Please draw the upper flange that closes a tape reel, 20,000 a year. Heights start from the top of the reel's hub.

The hub is polycarbonate, 44 mm outside and 40 mm inside, and open to 1.7 mm below its top. The flange is to be joined to it for good and must sit concentric. Through the hub runs a curved channel, 7 mm wide, from the rim to the axis, between walls that are 9.7 mm apart over their outsides. A leader block, 6 mm wide, enters there along an arc of 47.4 mm radius that passes through the reel's axis, and it stands higher than the flange.

Three M2 screws with 4 mm heads lie in the hub, evenly spaced on a 20 mm circle. Seen from above, the channel leaves the axis 62 degrees anticlockwise from one of them and bends towards it. They are driven from above after the flange is on.

The tape pack grows to 94 mm. Neighbouring parts begin 49 mm from the axis. Above the reel, a plate begins 3.45 mm over the hub, and a gear motor hangs through it down to 1.95 mm over the hub, from 34 mm off the axis outward.

Since the joint is permanent and the hub is polycarbonate, the flange is moulded in the same material and welded on ultrasonically. Flat on flat the weld would be uneven, so a ridge on the underside starts the melt. It is 0.5 mm high with a 60 degree point, and runs on a 42 mm circle over the middle of the hub's wall. It ends 1.5 mm short of the slot on either side, to keep the melt out of the block's way. Spread over the 2 mm wall, it leaves a film of about 0.07 mm under the disc.

It is a disc 95 mm across and 1.2 mm thick. That covers the 94 mm pack and leaves 1.5 mm to the parts around it and, over the weld's film, 0.68 mm to the motor above.

A ring underneath, 39.8 mm outside and 1.5 mm deep, centres it in the 40 mm hub and stays at least 0.2 mm off the bottom of the recess. The ring is interrupted where the channel's walls stand.

The disc has the same curved slot as the hub, 7 mm wide nearly as far as the winding face. From there it flares to about 10 mm at the rim, so that the block finds its way in even when the reel stands slightly off its angle.

Three 4.6 mm holes let the screws and their heads pass through to the hub.

The model, in CadQuery:

```python
"""Reel flange."""

import math
import cadquery as cq

STOCK = 0.3  # moulded on the hub's winding face, then milled off
TAKE_UP = (-12, 163)
ROTOR_HOLES = 10
REEL_D = 95
HUB_D = 44
HUB_WALL = 2
REEL_T = 1.2
CHANNEL = 6.7
RIDGE_H = 0.5
ARM_AT = (30, 141)
PARK_ANGLE = -42


def polar(centre, radius, angle):
    return centre[0] + radius * math.cos(math.radians(angle)), centre[1] + radius * math.sin(math.radians(angle))


def bearing_of(a, b):
    return math.degrees(math.atan2(b[1] - a[1], b[0] - a[0]))


def three_round(centre, radius, first=0):
    return [polar(centre, radius, first + 120 * k) for k in range(3)]


ARM_L, ARM_SWEEP = math.dist(ARM_AT, TAKE_UP), bearing_of(ARM_AT, TAKE_UP) - PARK_ANGLE
HUB_SCREWS = three_round((0, 0), ROTOR_HOLES)


def channel(width):
    """The leader block's way in to the axis, with a funnel outside the hub."""
    centre, end = (ARM_AT[0] - TAKE_UP[0], ARM_AT[1] - TAKE_UP[1]), PARK_ANGLE + ARM_SWEEP

    def beside(side, flare, radius):
        reach = ARM_L + side * (width / 2 + flare)
        return polar(centre, reach, end - math.degrees(math.acos(min((ARM_L**2 + reach**2 - radius**2) / (2 * ARM_L * reach), 1))))

    return (
        cq.Workplane("XY")
        .moveTo(*beside(-1, 0, width / 2))
        .threePointArc(beside(-1, 0, HUB_D / 4), beside(-1, 0, HUB_D / 2 - 0.8))
        .lineTo(*beside(-1, 0.6, HUB_D / 2 + STOCK))
        .threePointArc(beside(-1, 1.2, 0.4 * REEL_D), beside(-1, 1.9, 0.55 * REEL_D))
        .lineTo(*beside(1, 1.9, 0.55 * REEL_D))
        .threePointArc(beside(1, 1.2, 0.4 * REEL_D), beside(1, 0.6, HUB_D / 2 + STOCK))
        .lineTo(*beside(1, 0, HUB_D / 2 - 0.8))
        .threePointArc(beside(1, 0, HUB_D / 4), beside(1, 0, width / 2))
        .threePointArc(polar((0, 0), width / 2, end + 90), beside(-1, 0, width / 2))
        .close()
    )


flange = cq.Workplane("XY").circle(REEL_D / 2).extrude(REEL_T).cut(channel(CHANNEL + 0.3).extrude(REEL_T))

# centres it in the hub
rim = (
    cq.Workplane("XY")
    .circle(HUB_D / 2 - HUB_WALL - 0.1)
    .circle(HUB_D / 2 - HUB_WALL - 1.2)
    .extrude(-1.5)
    .cut(channel(CHANNEL + 3.3).extrude(-1.5))
)
flange = flange.union(rim)

# starts the weld on the middle of the hub's wall, and melts away
ridge_r, ridge_half = (HUB_D - HUB_WALL) / 2, RIDGE_H * math.tan(math.radians(30))
ridge = (
    cq.Workplane("XZ")
    .polyline([(ridge_r - ridge_half, 0), (ridge_r + ridge_half, 0), (ridge_r, -RIDGE_H)])
    .close()
    .revolve(360, (0, 0, 0), (0, 1, 0))
    .cut(channel(CHANNEL + 3.3).extrude(-1.5))
)
flange = flange.union(ridge)

# the hub screws go in through these
flange = flange.cut(cq.Workplane("XY").pushPoints(HUB_SCREWS).circle(4.6 / 2).extrude(REEL_T))

result = flange
```
